The short-circuit release of our breaker needs a path that leads the magnetic flux round the outside of its coil, and holds its core.

Datum: the coil's axis; x 0 is the core's shoulder, y is forward.

- Core: 6 mm, with a 4.6 mm spigot toward -x, to be riveted.
- Coil: 13.1 mm outside, x 0.5 to 18.7.
- Tube: 7.6 mm outside, x 0 to 24.7. In it runs a 5.9 mm armature, whose rear end stops at x 20.5 when pulled in.
- Contact strip: copper, y -7.75 to -6.55, with a waist 4.8 mm wide and 1.25 mm long at x -0.6. The release is brazed to it there.
- Second terminal: front face at y -6.55, from x 16.2 on. It is the coil's other end, so don't touch it.
- Case: slots 1.4 x 11.2 mm, centred on y 7.65, between x 2.8 and 12.

The armature is pulled with about 2.4 N at 160 A (estimate). 500,000 a year.

The flux needs a closed steel path from the core, round the coil, to the armature. A U bent from one 1.2 x 11 mm strip gives it, stamped in soft steel and copper plated so that it brazes.

A pull of 2.4 N on the armature's 27 mm² takes √(2 x 1.26e-6 x 2.4 / 27e-6) = 0.47 T. In the strip's 13.2 mm² that is about 1 T, before leakage, which soft steel carries well. Beside the tube's eye only 2 x 1.65 x 1.2 = 4 mm² is left, and about half the flux passes there, at some 1.6 T. That is near saturation and takes about 4 A/mm, but over the eye's 7.7 mm this is only some 30 A of the coil's 6 turns x 160 A = 960 A.

The legs stand 19.2 mm apart, clear of the coil. One has a 4.65 mm hole for the core's spigot. The other has a 7.7 mm eye for the tube and ends at x 20.4, so the pulled-in armature still fills it.

The first leg ends in a fork, 4.85 mm wide, that straddles the copper strip's waist and places the yoke for brazing. The second leg stops 1 mm short of the other terminal; touching it would bypass the coil. The U's back sits in the case's slots.

The model, in OpenSCAD:

```openscad
// Yoke. Its axes run as in the brief, but from the case's origin: the core's
// shoulder, on the coil's axis, is at x -0.8, y 36.55 here.

$fn = 96;
eps = 0.01;

PLAY = 0.1;
HORN_T = 1.2;
HORN_TOP = 30;
WIRE_D = 2.5;
COIL_R = 5.3;
COIL_Y = HORN_TOP + COIL_R + WIRE_D / 2;
YOKE_T = 1.2;
YOKE_W = 11;
YOKE_BEND = 0.8;
YOKE_LEGS = [-1.4, 19];
YOKE_Y = 44.2;
YOKE_ENDS = [HORN_TOP - HORN_T, HORN_TOP + 1];
SADDLE_W = 4.8;  // the yoke's forked leg straddles a waist of the contact carrier, which places it for brazing
SADDLE_PLAY = 0.05;
SPIGOT_D = 4.6;
TUBE_D = 7.6;
YOKE_HOLES = [SPIGOT_D + 0.05, TUBE_D + PLAY];

function arc(centre, r, from, to, steps = $fn / 4) =
    [for (i = [0 : steps])
        let (a = from + (to - from) * i / steps)
        centre + r * [cos(a), sin(a)]];

// One face of a U-shaped strip, with bends of radius r about centres that lie
// the radius middle inside the middle line.
function strip_side(legs, ends, top, middle, r) = concat(
    [[legs[0] + middle - r, ends[0]]],
    arc([legs[0] + middle, top - middle], r, 180, 90),
    arc([legs[1] - middle, top - middle], r, 90, 0),
    [[legs[1] - middle + r, ends[1]]]
);

// A bent strip, from its middle line and inner bend radius.
module strip(legs, ends, top, thickness, inner, width) {
    middle = inner + thickness / 2;
    outside = strip_side(legs, ends, top, middle, inner + thickness);
    inside = strip_side(legs, ends, top, middle, inner);
    linear_extrude(width, center = true)
        polygon(concat(outside, [for (i = [len(inside) - 1 : -1 : 0]) inside[i]]));
}

difference() {
    strip(YOKE_LEGS, YOKE_ENDS, YOKE_Y, YOKE_T, YOKE_BEND, YOKE_W);
    for (i = [0, 1])
        translate([YOKE_LEGS[i], COIL_Y, 0])
            rotate([0, 90, 0])
                cylinder(h = YOKE_T + 2 * eps, d = YOKE_HOLES[i], center = true);
    translate([YOKE_LEGS[0], YOKE_ENDS[0], 0])
        cube([2 * YOKE_T, 2 * HORN_T, SADDLE_W + SADDLE_PLAY], center = true);
}
```
